Job: carry 40 A from a soldered copper pad, deep in a relay, to the screw where the customer connects a 4.1 mm wire or a 12 mm lug.

Datum: the screw's axis and the top of its M4 threaded insert, whose head is 7.1 mm across.

- The pad lies 12.97 mm below. It starts 7.7 mm inboard and runs further in; its side edge is 4.5 mm from the axis.
- The part is soldered first. The plastic housing is then lowered over it, through a slot 12 mm wide that spans 5.2 to 7.2 mm inboard. From 1.3 mm below the datum upward, the slot opens to 3.9 mm inboard, which leaves room for a bend.
- Epoxy then fills the housing to 5.9 mm below the datum.
- In the end the part must lie on the insert, in a recess 12 mm wide that reaches 5 mm outboard.

The screw is tightened to 2 N·m, about 2,500 N, and the wire may be pulled outward with 90 N. Neither may load the solder. Condensation occurs. Quantity: 200,000 a year.

The assembly order decides the shape. A finished contact face over the insert would block the housing, so the strip is stamped as an L with its palm upright. It passes the slot, and the palm is folded down once the epoxy has set. The resin holds the lower 7 mm of the leg, which keeps folding and wire pull off the solder. Screw force goes straight through the palm into the insert.

I use tinned copper, 1.5 mm thick. The leg is 9 mm wide, the most that stays on the pad when centred on the screw, and carries 40 / 13.5 = 3 A/mm².

The palm widens to 11.5 mm. A 4.1 mm wire beside an M4 screw has its centre 4.05 mm out, too near the edge of a 9 mm strip. Beside the 4.8 mm hole, 10 mm² of copper remains, at 4 A/mm². The hole leaves 0.4 mm a side round the screw for scatter in the fold.

Inside bend radii are 1.8 mm, more than the strip's thickness, so that the late fold does not crack it.

The model, in OpenSCAD:

```openscad
// Load terminal. Soldered to the substrate while its palm stands upright, and folded onto its insert after potting.
// Drawn folded: z = 0 is the palm's upper face, 1.5 mm above the top of the insert, and +y points outboard.

$fn = 96;

TERMINAL_Z = 18.2;
LOAD_W = 9;
LOAD_T = 1.5;
LOAD_R = 1.8;
LOAD_HOLE = 4.8;
LOAD_LEG = 6.2;
LOAD_TOE = 14.2;
PALM_W = 11.5;
PALM_L = 7.8;
TIP = 4.5;
PLATE_T = 2.5;
CERAMIC_T = 0.63;
COPPER_T = 0.3;
COPPER_Z = PLATE_T + CERAMIC_T + 2 * COPPER_T;
FOOT_Z = COPPER_Z - TERMINAL_Z + LOAD_T / 2;
eps = 0.01;

function arc(centre, r, from, to, steps = $fn / 4) =
    [for (i = [0 : steps])
        let (a = from + (to - from) * i / steps)
        centre + r * [cos(a), sin(a)]];

// Side view of the strip, y to the right and z up
module strip_profile(thick, radius) {
    middle_r = radius + thick / 2;
    heel = [-LOAD_LEG - middle_r, FOOT_Z + middle_r];
    knee = [-LOAD_LEG + middle_r, -thick / 2 - middle_r];

    polygon(concat(
        [[-LOAD_TOE, FOOT_Z - thick / 2]],
        arc(heel, radius + thick, -90, 0),
        arc(knee, radius, 180, 90),
        [[TIP, -thick], [TIP, 0]],
        arc(knee, radius + thick, 90, 180),
        arc(heel, radius, 0, -90),
        [[-LOAD_TOE, FOOT_Z + thick / 2]]
    ));
}

module bent_strip(width, thick, radius) {
    rotate([90, 0, 90])
        linear_extrude(height = width, center = true)
            strip_profile(thick, radius);
}

module palm() {
    translate([-PALM_W / 2, TIP - PALM_L, -LOAD_T])
        cube([PALM_W, PALM_L, LOAD_T]);
}

difference() {
    union() {
        bent_strip(LOAD_W, LOAD_T, LOAD_R);
        palm();
    }
    translate([0, 0, -LOAD_T - eps])
        cylinder(h = LOAD_T + 2 * eps, r = LOAD_HOLE / 2);
}
```
